In a wire cutter's lift, a rod links a rocking arm to a crank, pin to pin 631 mm, and a fitter must be able to change that by 12 mm either way to set the wire's depth. At the crank it screws into an eye tapped M16, 42 mm deep, whose face is 70 mm from the pin, and is locked there by a nut 14.8 mm high; at the arm it is joined for good to a steel eye whose 26 x 25 mm neck ends 42 mm from the pin and has a 12 mm hole, 17 mm deep. It pulls about 5 kN in every cut and up to 7.5 kN in a jam, and we build ten a year.

This is a tension rod with one adjustable end and one welded end. I use 25 mm bright bar in S355, which matches the fixed eye's neck and welds well.

The thread is 55 mm long: 28 mm in the eye, 14.8 mm for the nut and 12 mm to spare. Screwed out by 12 mm, it still holds 16 mm, one diameter. A relief of 13 mm diameter ends the thread at the shoulder. It is the weakest section, with 7500/133 = 56 MPa.

The body between the shoulders is 492 mm. At the other end a spigot of 11.95 mm, 12 mm long, centres the rod in its eye for welding. The shoulder has a 5 mm bevel, so the weld goes into the section and doesn't just sit on the edge; its ring of 314 mm² carries 24 MPa in a jam.

The part in OpenSCAD (millimetres):

```openscad
// Stroke rod, along z: z = 0 is the shoulder behind the thread, 97 from the crank's pin; the thread points to -z, the spigot to +z.

$fn = 96;

function polar(centre, radius, angle) = centre + radius * [cos(angle), sin(angle)];

PLAY = 0.1;
EDGE = 0.8;  // lead-in chamfer of turned pieces
ROCKER = [-201, 302];
LEVER = [463, 396];
SLOT_R = 190;
SLOT_ANGLE = 63;
CRANK_R = 106;
CRANK_ANGLE = 60;
SLOT_PIN = polar(ROCKER, SLOT_R, SLOT_ANGLE);
CRANK_PIN = polar(LEVER, CRANK_R, CRANK_ANGLE);
STROKE_ROD_L = norm(SLOT_PIN - CRANK_PIN);
ROD_D = 25;
EYE_NECK = 42;
LONG_NECK = 70;  // 12 either way, to set the wire's depth
ROD_THREAD = 55;
ROD_ENGAGED = 28;
ROD_SPIGOT = 12;
WELD_BEVEL = 5;  // on the shoulder at the welded eye; the butt weld fills it flush

THREAD_D = 16;
RELIEF_D = 13;  // DIN 76 relief under the shoulder
RELIEF_W = 3;

ROD_SHOULDER = LONG_NECK + ROD_THREAD - ROD_ENGAGED;
length = round((STROKE_ROD_L - ROD_SHOULDER - EYE_NECK) * 100) / 100;

radius = ROD_D / 2;
thread_r = THREAD_D / 2;
spigot_r = (ROD_SPIGOT - PLAY / 2) / 2;  // the spigot goes into a rod eye

module half_section() {
    polygon([
        [0, -ROD_THREAD],
        // thread
        [thread_r - EDGE, -ROD_THREAD],
        [thread_r, -ROD_THREAD + EDGE],
        [thread_r, -RELIEF_W],
        [RELIEF_D / 2, -RELIEF_W],
        [RELIEF_D / 2, 0],
        // rod
        [radius - EDGE, 0],
        [radius, EDGE],
        [radius, length - WELD_BEVEL],
        [radius - WELD_BEVEL, length],
        // spigot
        [spigot_r, length],
        [spigot_r, length + ROD_SPIGOT - EDGE],
        [spigot_r - EDGE, length + ROD_SPIGOT],
        [0, length + ROD_SPIGOT],
    ]);
}

rotate_extrude() half_section();
```
